The bare strips on both ends of a 12.6 V battery pack need a cover against loose leads and against an aluminium rim that stands only 1.3 mm from the front holder's face; one design should fit both ends, 3,000 a year. All is measured from the pack tube's axis: the tube's bore has a radius of 47 mm, the rim starts at a radius of 42, a metal tray lies 20 up, soldered tongues 8 mm wide, two at each end of the pack, have round ends centred at (±28.5, -29) and (±39, -12) and so reach a radius of almost 45, the front pair's leads run back past the rear end at the two places that its own tongues leave free, and a temperature sensor of 3.4 × 6 mm stands out 2 mm at (19, -2) on one end. It is bonded to the holder's flat face, in dry air.

Only 1.3 mm is free in front, so the cover is a film: 0.5 mm PET, which leaves 0.8 mm to the rim, insulates far beyond 12.6 V and lies flat over the strips. Laser cutting from sheet needs no tool and lets the outline change with the wiring.

The outline is a disc of 46 mm radius, 1 mm inside the tube, cut straight 1 mm below the tray. Four notches of 8 mm radius at the edge free the tongues and their solder. The front end uses only two of them; the rear end needs all four, two for its own tongues and two for the leads that come from the front. With all four the same film fits both. An 11 mm hole clears the sensor and its leads.

The notches leave the tongues bare, so their leads have to be dressed away from the rim. That alone is not enough: the front tongues reach almost 3 mm in under the rim, and only 2.2 mm of air (1.3 to the holder's face and 0.9 from there down to the strip), less the solder, parts them from it. The film alone thus fails to cover the one place where live metal faces the rim. Its hole also leaves 11 mm of live strip bare at the end without a sensor, and a margin round the sensor at the other. So polyimide tape does the rest, once the leads are soldered and before the pack goes into the tube: it is wrapped round each tongue with its soldered joint, up to the holder, and a 19 mm square closes the hole at both ends, with 4 mm of film to stick to on every side and a slit for the sensor's leads. That makes six pieces of tape to a pack, laid by hand, and a joint that is soldered again needs a new one.

The part in CadQuery (millimetres):

```python
"""Pack insulator."""

import math

import cadquery as cq

TRAY_UP = 20
INSULATOR_T = 0.5
SKID_R = 46.7
TONGUES = {"minus": (-28.5, -29), "low": (28.5, -29), "high": (39, -12), "plus": (-39, -12)}  # each strip's lead is soldered here, 6 mm clear of the cans
TONGUE_WIDTH = 8
THERMISTOR_SPOT = (19, -2)


def insulator_plan():
    """One covers the strips at each end of the pack; the tongues lie in its notches, the thermistor in its hole."""
    # Once the leads are soldered, polyimide tape covers each tongue, and the hole at both ends.
    radius = SKID_R - 0.7
    top = TRAY_UP - 1
    half_chord = math.sqrt(radius**2 - top**2)
    return (
        cq.Sketch()
        .segment((half_chord, top), (-half_chord, top))
        .arc((-half_chord, top), (0, -radius), (half_chord, top))
        .assemble()
        .push([THERMISTOR_SPOT])
        .circle(5.5, mode="s")
        .reset()
        .push([(x * 1.1, y * 1.1) for x, y in TONGUES.values()])
        .circle(TONGUE_WIDTH, mode="s")
        .reset()
    )


result = cq.Workplane("XY").placeSketch(insulator_plan()).extrude(INSULATOR_T)
```
